- Input pinion for a 12.5 to 1 planetary drive in a robot's leg.
- It meshes with three planets on a 33.75 mm radius: 63 teeth, module 0.9, 20 degrees, profile shift -0.4, 10 wide. The fixed ring has 138 teeth.
- Datum: the planets' rear faces, z = 0.
- The motor's aluminium hub must drive it. The hub's nose is 23 across and offers 9 mm of length, from z = -10.3 to -1.3.
- A 2 mm encoder rod passes along the axis and turns at another speed.
- In front there is free room to z = 16.
- Torque 5.5 N m, 15.3 at peak, in both directions; 1,200 rpm.
- 200 a year.

12.5 to 1 against a 138-tooth ring means 138 / 11.5 = 12 teeth. So few would be undercut at the root, so the profile is shifted outward by 0.4, which also matches the planets. The tip circle is 13.3 mm.

A keyway or a cross pin would cut deep into a core of 9.3 mm. Instead the teeth run on over the whole 21 mm, and their rear 9 mm sit in the hub as a spline. One hobbing pass makes both. The hub has no shoulder for the pinion, so retaining compound fills the spline's 0.05 mm of play and keeps the pinion from sliding. Spread over 12 teeth, peak torque presses the aluminium with 2,830 / (12 × 9 × 1.5) = 17 MPa.

Each sun tooth works far more often than a planet's and meets about 940 N at peak, so the pinion is case-hardened 16MnCr5. A 2.5 mm bore clears the rod and hardly weakens the core, which sees about 98 MPa in torsion. The front end passes the planets by 0.7 mm, so they bear on their full width.

CAD program (FreeCAD, mm):

```python
"""Large sun. Here z = 0 is the drive's mounting face; the planets' rear faces, the brief's datum, lie at z = -20.7."""

import math
import FreeCAD as App
import Part
from FreeCAD import Vector

SUN_TEETH = 12
SHIFT = 0.4
BACKLASH = 0.05
GEAR_FACE = -10
SPLINE = 9
ENCODER_ROD = 2

# sizes of the whole drive
module = 0.9
needle = (10, 14, 10)
gear_end = GEAR_FACE - needle[2] - 1
web = gear_end - 1 - SPLINE


def polar(radius, angle):
    return radius * math.cos(math.radians(angle)), radius * math.sin(math.radians(angle))


def gear_flanks(module, teeth, shift, thinner, addendum=1.0, dedendum=1.25):
    """For each tooth, the points of its rising and of its falling flank: an involute of 20 degrees."""
    pitch, pressure = module * teeth / 2, math.radians(20)
    base, root, tip = pitch * math.cos(pressure), pitch + module * (shift - dedendum), pitch + module * (shift + addendum)
    thick = module * (math.pi / 2 + 2 * shift * math.tan(pressure)) - thinner

    def half_angle(r):
        roll = math.acos(min(base / r, 1))
        return math.degrees(thick / (2 * pitch) + math.tan(pressure) - pressure - math.tan(roll) + roll)

    foot = max(base, root)
    radii = [root] * (root < base) + [foot, (foot + tip) / 2, tip]
    return [[polar(r, 360 * k / teeth + way * half_angle(r)) for r in radii[::-way]] for k in range(teeth) for way in (-1, 1)]


def gear_face(z, flanks):
    flanks = [[Vector(x, y, z) for x, y in flank] for flank in flanks]
    edges = []
    for k, flank in enumerate(flanks):
        upward = flank[::-1] if k % 2 else flank
        side = [Part.LineSegment(*upward[:2]).toShape()] * (len(flank) > 3) + [Part.Arc(*upward[-3:]).toShape()]
        edges += side[::-1] if k % 2 else side
        edges.append(Part.LineSegment(flank[-1], flanks[(k + 1) % len(flanks)][0]).toShape())
    return Part.Face(Part.Wire(edges))


way = ENCODER_ROD + 0.5
height = GEAR_FACE - web

pinion = gear_face(web, gear_flanks(module, SUN_TEETH, SHIFT, BACKLASH)).extrude(Vector(0, 0, height))
pinion = pinion.cut(Part.makeCylinder(way / 2, height + 2, Vector(0, 0, web - 1)))

result = pinion
Part.show(result)
```
